The rear end of an air socket takes 8 mm plastic tube (7.85 to 8.15 mm). This housing screws into the socket's G 1/4 thread and tightens against its end face, the datum. Ahead of the datum, the socket has a 13.6 mm recess, 1.9 mm deep, for an 11 x 1.5 mm O-ring; a 9 mm valve spring must seat 3.5 mm ahead, and the valve may come back to 11.5 mm ahead. From the rear the housing receives, in order, an 8 x 2 mm O-ring, a backing ring (13.3 mm across, 3.5 mm long), a 0.25 mm grab ring with 0.2 mm of end play, and a bush. The bush has 13.55 h7 ribs, reaches 9 mm in and has a 14.5 mm flange. It pulls with 230 N, three times the thrust of the air, at 1.5 MPa, on the tube. At least 28 mm² stays open. Tightening is 14 N m by spanner; 50,000 a year.

Brass hexagon bar, 16 mm across flats, gives the spanner faces without milling. The part is turned, stress relieved because a press fit keeps it under tension, and plated dark nickel.

All rear bores step down from the mouth: 13.5 H7 for the bush and rings, 11.2 mm for the tube O-ring (20% squeeze), 8.2 mm for the tube, then a 7 mm port of 38.5 mm² whose shoulder stops the tube. A flared lead-in protects the O-ring.

The stud is 9.5 mm long, with a 9.4 mm spring pocket 6 mm deep. Its 11.2 mm neck squeezes the port O-ring by 20%.

The hexagon is 14.25 mm long, so that 2.5 mm of brass separates the neck from the tube gland, a shear area of 88 mm². Tightening to 14 N m can put 7 kN on it, 80 MPa. Half-hard free-cutting brass is sure to bear only about 100 MPa in shear before it yields. A 13 mm hexagon would leave 1.25 mm of brass and 44 mm², which at 160 MPa is too weak, even at a controlled torque. Assembly still needs a controlled torque.

The model, in OpenSCAD:

```openscad
// Fitting body. z runs back from the stud's front end, so the datum, the socket's end face, is at z = 9.5.

$fn = 96;

PLAY = 0.1;
EDGE = 0.2;
LEAD_L = 0.6;  // lead-in for the tube O-ring
LEAD_ANGLE = 25;
TUBE_D = 8;  // ISO 14743 push-in tube
PIPE_D = 13.157;
PIPE_L = 9.5;
PIPE_CHAMFER = 0.9;
COUNTERSINK = 0.3;
HEX_AT = 37;
HEX_L = 7.5;
HEX_CHAMFER = 30;
PORT_GLAND_L = 1.9;
STUD_NECK_D = 11.2;
PORT_D = 7;
FITTING_AF = 16;
FITTING_CORNERS = 18.3;
FITTING_HEX_L = 14.25;  // leaves 2.5 mm of brass from the neck to the tube gland
FITTING_END_D = 15.6;
FITTING_END_L = 3.3;
FITTING_ROUND = 0.5;
SHOULDER_L = 0.5;
TUBE_DEPTH = 20.5;
SPRING_SEAT_D = 9.4;
SPRING_SEAT_L = 6;
GLAND_D = 11.2;  // the tube squeezes its O-ring radially by 20%
GLAND_L = 2.6;
BACKING_L = 3.5;
STRIP = 0.25;
BUSH_FLANGE_L = 0.8;
BUSH_SEAT_D = 13.5;
BUSH_L = 9;
BUTTON_L = 2;
RELEASE_PUSH = 0.9;
FITTING_AT = HEX_AT + HEX_L - PIPE_L;
LEAD_D = 2 * LEAD_L * tan(LEAD_ANGLE);
TUBE_BORE = TUBE_D + 2 * PLAY;
FITTING_L = PIPE_L + SHOULDER_L + FITTING_HEX_L + FITTING_END_L;
BUSH_AT = FITTING_AT + FITTING_L - BUSH_L;
GRAB_AT = BUSH_AT - STRIP;
BACKING_AT = GRAB_AT - 2 * PLAY - BACKING_L;  // the play lets the rim twist as the teeth spread
LENGTH = BUSH_AT + BUSH_L + BUSH_FLANGE_L + RELEASE_PUSH + BUTTON_L;
TUBE_STOP = LENGTH - TUBE_DEPTH - FITTING_AT;
eps = 0.01;

// Turns a piece from the (diameter, z) corners of its outline.
module turned(corners) {
    rotate_extrude()
        polygon([for (c = corners) [c[0] / 2, c[1]]]);
}

// Length of a cone between two diameters, at an angle to the end face.
function rise(large_d, small_d, angle) = (large_d - small_d) / 2 * tan(angle);

bevel = rise(FITTING_CORNERS, FITTING_END_D, HEX_CHAMFER);
floor = BACKING_AT - FITTING_AT;
hex_from = PIPE_L + SHOULDER_L;
hex_to = FITTING_L - FITTING_END_L;

module body() {
    turned([
        // outside, from the pipe end up
        [PIPE_D - 2 * PIPE_CHAMFER, 0], [PIPE_D, PIPE_CHAMFER],
        [PIPE_D, PIPE_L - PORT_GLAND_L],
        [STUD_NECK_D, PIPE_L - PORT_GLAND_L], [STUD_NECK_D, PIPE_L],
        [FITTING_END_D, PIPE_L], [FITTING_END_D, hex_from],
        [FITTING_CORNERS, hex_from + bevel], [FITTING_CORNERS, hex_to - bevel],
        [FITTING_END_D, hex_to],
        for (a = [0 : 7.5 : 90]) [
            FITTING_END_D - 2 * FITTING_ROUND * (1 - cos(a)),
            FITTING_L - FITTING_ROUND * (1 - sin(a))
        ],
        // bores, from the tube end down
        [BUSH_SEAT_D + 2 * EDGE, FITTING_L], [BUSH_SEAT_D, FITTING_L - EDGE],
        [BUSH_SEAT_D, floor],
        [GLAND_D + LEAD_D, floor], [GLAND_D, floor - LEAD_L], [GLAND_D, floor - GLAND_L],
        [TUBE_BORE + 2 * EDGE, floor - GLAND_L], [TUBE_BORE, floor - GLAND_L - EDGE],
        [TUBE_BORE, TUBE_STOP],
        [PORT_D, TUBE_STOP], [PORT_D, SPRING_SEAT_L],
        [SPRING_SEAT_D, SPRING_SEAT_L],
        [SPRING_SEAT_D, COUNTERSINK], [SPRING_SEAT_D + 2 * COUNTERSINK, 0]
    ]);
}

module hexagon_bar() {
    translate([0, 0, -eps])
        cylinder(d = FITTING_AF / cos(30), h = FITTING_L + 2 * eps, $fn = 6);
}

intersection() {
    body();
    hexagon_bar();
}
```
